- Joins a transformer's lower clamp, a steel tube lying along the core, to a base beam that crosses under it.
- Datum: the beam's flat top (z = 0), the clamp's outer wall (x = 0, outward positive) and the beam's middle (y = 0).
- The clamp is 50 wide with outside corners of R7.5. Its underside lies at z = 30.
- The beam has two holes for M12 bolts at x = 27, y = ±22. Its flat top is 100 wide. The bolts go in from above.
- Room: core steel begins at x = -78 beside the foot, and at x = -64 above it. A fan hangs over the outer side, with its underside at z = 31.
- Worst load: in a crane lift the 920 kg core hangs on the base. With the weight doubled for a jerk and two feet taking all of it, each is pulled down with 9 kN.
- Dry indoor room, up to 40 °C.
- 1,200 a year.

The foot has to bridge 30 mm of height and carry 9 kN out to bolts that stand clear of the clamp. A channel does both. Its web lies on the beam and its two flanges reach up to the tube, where they are welded.

It is laser-cut from 5 mm S235 and folded twice, which needs no tooling at 1,200 a year.

The tube's flat underside ends 34.5 mm short of the bolts. The channel's section modulus is about 2,260 mm³, so bending there is 9,000 x 34.5 / 2,260 = 137 MPa. A flat 5 mm plate of the same 100 mm width has only 417 mm³ and would see 745 MPa, so the flanges run the full 105 mm length.

The 100 mm width leaves 80 mm of flat web between the bends. Washers of 24 on bolts 44 apart take 68 of that, so they sit flat. The 13.5 mm holes give the M12 bolts some play for welding error.

The model, in OpenSCAD:

```openscad
// Clamp foot. Its inner end lies on x = 0 here, which is x = -55 from the clamp's outer wall; y and z are as in the brief.
// FOOT_X0 and FOOT_BOLT_X are measured from the core's middle, 210 inward of that wall.

$fn = 96;

PLATE_T = 5;  // sheet thickness
PLATE_R = 5;  // inner bend radius
FOOT_X0 = 155;
FOOT_L = 105;
FOOT_W = 100;
FOOT_H = 30;
FOOT_BOLT_X = 237;
FOOT_BOLT_Y = 22;
CLEARANCE_12 = 13.5;
SIDES = [-1, 1];
eps = 0.01;

// A rectangle that stands on y = 0, with its two lower corners rounded.
module round_bottom(width, height, radius) {
    hull() {
        for (s = SIDES)
            translate([s * (width / 2 - radius), radius])
                circle(r = radius);
        translate([-width / 2, radius])
            square([width, height - radius]);
    }
}

// A folded channel with the back of its web on y = 0 and its flanges up.
module channel(width, height, thickness, radius) {
    difference() {
        round_bottom(width, height, radius + thickness);
        translate([0, thickness])
            round_bottom(width - 2 * thickness, height - thickness + eps, radius);
    }
}

difference() {
    rotate([90, 0, 90])
        linear_extrude(height = FOOT_L)
            channel(FOOT_W, FOOT_H, PLATE_T, PLATE_R);
    for (s = SIDES)
        translate([FOOT_BOLT_X - FOOT_X0, s * FOOT_BOLT_Y, -eps])
            cylinder(h = PLATE_T + 2 * eps, d = CLEARANCE_12);
}
```
